The top of an outrunner motor joins three things: the propeller, the shaft and the steel ring that holds the magnets. Take the propeller's seat as zero and measure downward.

- **Propeller:** four M4 screws on a 31 mm circle. It pulls up with 216 N.
- **Shaft:** 12 mm, pressed in from above, with a head 16 mm across and 2 mm thick that must end flush.
- **Magnet ring:** 104 mm outside, 101 mm bore, its top edge at 8 mm. The magnets in its bore reach up to 10 mm. It is bonded on and delivers up to 11.3 N m.
- **Below:** the windings reach up to 6.6 mm, outside a radius of 37 mm. A spring on the upper bearing's inner ring needs a stop at 9.1 mm, reached through a 24 mm opening in a fixed face at 8 mm.

It turns at up to 3,970 rpm and should move air through the windings. Mist and dust are normal. We need 3,600 a year.

At 3,970 rpm the ring must run true to the shaft. I turn the cap from 6061-T6 bar, with shaft bore and ring spigot cut in one clamping, then mill the windows and drill the screw holes.

The shaft's head sits in a 2 mm recess, so thrust pulls the cap against metal and doesn't rely on the press fit. The hub is 40 mm across and 7 mm thick, which gives the propeller screws 7 mm of thread. A 16 mm boss passes through the opening and stops the bearing spring at 9.1 mm.

The roof thins from 4 mm at the hub to about 2.6 mm at the rim. It clears the windings by 2.6 mm.

Sixteen windows, each 12 mm wide, stand 4 mm open above the ring and throw air out as the cap turns. They leave about 250 mm² of bonded spigot. Peak torque puts 224 N on it, or 0.9 MPa.

The model, in CadQuery:

```python
"""Bell cap. z runs up, and the propeller's seat, the brief's zero, lies at z = 82."""

import cadquery as cq

BEARING_D = 12
BEARING_W = 8
BEARING_Z = (47, 64)
PRELOAD_H = 0.9
BOND = 0.08  # play of a bonded seat
STATOR_H = 20
RING_D, RING_BORE, RING_Z, RING_H = 104, 101, 52, 22
BELL_TOP, BELL_RIM, BELL_ROOF, BELL_HUB_D, BELL_HUB_Z = 82, 80.5, 78, 40, 75
BELL_WALL, WINDOWS, WINDOW_W = 3, 16, 12
BELL_BOSS_D = 16
BELL_SPIGOT = RING_BORE - BOND
PROP_SCREW_R = 15.5
SHAFT_HEAD = (16, 2)

BELL_FOOT, BELL_SEAT, BELL_BOSS_Z = RING_Z + STATOR_H, RING_Z + RING_H, BEARING_Z[1] + BEARING_W + PRELOAD_H

# with shaft, ring and magnets in, the bell is balanced to G2.5 by putty inside its rim, which isn't drawn
r, spigot = RING_D / 2, BELL_SPIGOT / 2
cap = (
    cq.Workplane("XZ")
    .polyline([
        (BEARING_D / 2, BELL_BOSS_Z),
        (BELL_BOSS_D / 2, BELL_BOSS_Z),
        (BELL_BOSS_D / 2, BELL_HUB_Z),
        (BELL_HUB_D / 2, BELL_HUB_Z),
        (BELL_HUB_D / 2, BELL_ROOF),
        (r - BELL_WALL, BELL_ROOF),
        (r - BELL_WALL, BELL_FOOT),
        (spigot, BELL_FOOT),
        (spigot, BELL_SEAT),
        (r, BELL_SEAT),
        (r, BELL_RIM - 0.6),
        (r - 0.6, BELL_RIM),
        (BELL_HUB_D / 2 + 2, BELL_TOP),
        (SHAFT_HEAD[0] / 2 + 0.1, BELL_TOP),
        (SHAFT_HEAD[0] / 2 + 0.1, BELL_TOP - SHAFT_HEAD[1]),
        (BEARING_D / 2 + 0.5, BELL_TOP - SHAFT_HEAD[1]),
        (BEARING_D / 2, BELL_TOP - SHAFT_HEAD[1] - 0.5),
    ])
    .close()
    .revolve(360, (0, 0, 0), (0, 1, 0))
)

windows = (
    cq.Workplane("XY", origin=(0, 0, BELL_FOOT))
    .polarArray(r, 0, 360, WINDOWS)
    .rect(4 * BELL_WALL, WINDOW_W)
    .extrude(BELL_ROOF - BELL_FOOT)
)
cap = cap.cut(windows)

# the propeller's seat: 4 x M4 on a 31 circle
cap = (
    cap.copyWorkplane(cq.Workplane("XY", origin=(0, 0, BELL_TOP)))
    .polarArray(PROP_SCREW_R, 0, 360, 4)
    .hole(4)
)

result = cap
```
